Roller arms on a subsea tool are pressed against a rope by a spring at each side of the pivot; this is the left-hand one. It must give about 4.2 N·m with the arm at 29° to the rope, and survive the arm being pushed out by a further 17°. It sits on a plastic bush, 19.5 mm in diameter, with 27.7 mm of length between a flange and the arm's side plate. One end bears on a frame edge 20 mm farther from the rope than the pivot and 13 mm along the rope toward the roller. The other end enters a 4.5 mm slot in the 10 mm thick aluminium side plate, 20.3 mm from the pivot. We need 24 a year, for sea water.

Torque and room settle the wire. With 4 mm wire, and a mean diameter of 25 mm and 5.5 turns as fitted, the rate is about 5.65 N·m per radian, so 43° of winding gives 4.2 N·m. At a pitch of 4.2 mm the coil is 27.2 mm long and fits the 27.7 mm seat. Its 21 mm bore clears the bush even when wound further.

The program draws the free shape, which is the one to make. Made to its fitted shape, the spring would give no torque with the arm at 29°. The straight leg is therefore let back by 43° in the unwinding direction, which leaves 5.4 turns at a mean diameter of 25.6 mm and a pitch of 4.3 mm. The coil is 27.2 mm long in this shape too, and fitting winds it to the sizes above.

At the outer stop the torque is 5.9 N·m: 32 × 5,900 / (π × 4³) = 940 MPa, or about 1,070 with the coil's curvature. The 301 wire must therefore be ordered hard drawn, at 1,500 MPa or more.

One leg is straight, 27 mm long, and overlaps the frame edge by 8 mm. The other leaves the coil at a tangent, bends through 8 mm radius and enters the side plate parallel to the pivot.

A black PTFE coat keeps sea water off the steel and separates it from the aluminium. Damage to that coat is the spring's weak point, so it needs regular inspection.

CAD program (FreeCAD, mm):

```python
"""Left arm spring, drawn free, as it is made. Fitted, with the arm at 29 degrees to the rope, it is wound by 43 degrees.

z runs along the pivot's axis from the middle of the roller's length; x points along the arm from pivot to roller.
"""

import math
import FreeCAD as App
import Part
from FreeCAD import Vector

BUSH_FLANGE_T = 1
END_PLAY = 0.5
ROPE_D = 160
PLATE_EDGE = 1
POCKET_TO = 156
PIVOT_R = 136
PIVOT_Y = 14
ARM_L = 80
ROLLER_L = 62
ROLLER_WAIST_D = 34
SPRING_WIRE = 4
SPRING_R = 12.5
SPRING_PITCH = 4.2
SPRING_TURNS = 5
SPRING_PRELOAD = 43  # degrees of winding, as fitted
SPRING_LEG = 27
SPRING_AIM = -55
SPRING_HOOK_AT = 16
SPRING_HOOK_R = 8
SPRING_HOOK_L = 4
SPRING_GAP = 0.25
LINK_IN = ROLLER_L / 2 + BUSH_FLANGE_T + END_PLAY  # to a link's inner face
ARM_DROP = PIVOT_R - (ROPE_D + ROLLER_WAIST_D) / 2
ARM_ANGLE = math.degrees(math.asin(ARM_DROP / ARM_L))


def polar(r, degrees):
    return r * math.cos(math.radians(degrees)), r * math.sin(math.radians(degrees))


def spline(points, first_way, last_way):
    """A smooth cubic through evenly spaced points, with unit tangents at its ends."""
    spans, step = len(points) - 1, points[0].distanceToPoint(points[1])
    poles = [points[0], points[0] + first_way * (step / 3), *points[1:-1], points[-1] - last_way * (step / 3), points[-1]]
    # settle the inner poles until the curve meets every point
    for _ in range(40):
        for k in range(1, spans):
            before = 1 / 4 if k == 1 else 1 / 6
            after = 1 / 4 if k == spans - 1 else 1 / 6
            poles[k + 1] = (points[k] - poles[k] * before - poles[k + 2] * after) * (1 / (1 - before - after))
    curve = Part.BSplineCurve()
    curve.buildFromPolesMultsKnots(poles, [4] + [1] * (spans - 1) + [4], [step * k for k in range(spans + 1)], False, 3)
    return curve.toShape()


def coil(r, pitch, start, sweep_by, z):
    """A helix about z from the angle start, a curve a turn; it leaves its ends level, as the legs do."""
    steps, hand, rise = 16 * math.ceil(abs(sweep_by) / 360), math.copysign(90, sweep_by), pitch * abs(sweep_by) / 360
    points = [Vector(*polar(r, start + sweep_by * k / steps), z + rise * k / steps) for k in range(steps + 1)]
    ways = [Vector(*polar(2 * math.pi * r, start + sweep_by * k / steps + hand), pitch if 0 < k < steps else 0).normalize() for k in range(steps + 1)]
    return [spline(points[k:k + 17], ways[k], ways[k + 16]) for k in range(0, steps, 16)]


def wire_along(curves, d):
    """Round wire along a run of curves."""
    first = curves[0]
    at = first.FirstParameter
    section = Part.Wire([Part.Circle(first.valueAt(at), first.tangentAt(at), d / 2).toShape()])
    return Part.Wire(curves).makePipeShell([section], True, True)


def on_spring_arm(s, r):
    """A point s along the tangent on which a spring leaves its coil of radius r for the link."""
    return Vector(*polar(r, SPRING_AIM + 90), 0) + Vector(*polar(s, SPRING_AIM), 0)


EDGE_AHEAD, EDGE_OUT = PIVOT_Y - PLATE_EDGE, POCKET_TO - PIVOT_R


def winding_of(wire):
    """The free winding: the fitted one with its straight leg let back, so that the same wire makes fewer and wider turns."""
    heading = 90 - ARM_ANGLE + math.degrees(math.atan2(EDGE_AHEAD, EDGE_OUT) + math.asin((SPRING_R + wire / 2) / math.hypot(EDGE_AHEAD, EDGE_OUT)))
    wrap, end = heading - SPRING_AIM + 360 * SPRING_TURNS, LINK_IN - wire / 2 - SPRING_GAP
    free = wrap - SPRING_PRELOAD
    return heading - SPRING_PRELOAD, free, end - SPRING_PITCH * wrap / 360, end, SPRING_R * wrap / free, SPRING_PITCH * wrap / free


wire = SPRING_WIRE

heading, wrap, start, end, r, pitch = winding_of(wire)
turns = coil(r, pitch, heading + 90, -wrap, start)
coil_start, coil_end = turns[0].valueAt(turns[0].FirstParameter), turns[-1].valueAt(turns[-1].LastParameter)
foot = coil_start - Vector(*polar(SPRING_LEG, heading), 0)
leg = Part.LineSegment(foot, coil_start).toShape()

hook_start = on_spring_arm(SPRING_HOOK_AT - SPRING_HOOK_R, r) + Vector(0, 0, end)
arm = Part.LineSegment(coil_end, hook_start).toShape()

bend = SPRING_HOOK_R * math.sin(math.radians(45))
hook_mid = on_spring_arm(SPRING_HOOK_AT - SPRING_HOOK_R + bend, r) + Vector(0, 0, end + SPRING_HOOK_R - bend)
hook_end = on_spring_arm(SPRING_HOOK_AT, r) + Vector(0, 0, end + SPRING_HOOK_R)
hook = Part.Arc(hook_start, hook_mid, hook_end).toShape()

tip = hook_end + Vector(0, 0, SPRING_HOOK_L)
result = wire_along([leg, *turns, arm, hook, Part.LineSegment(hook_end, tip).toShape()], wire)
Part.show(result)
```
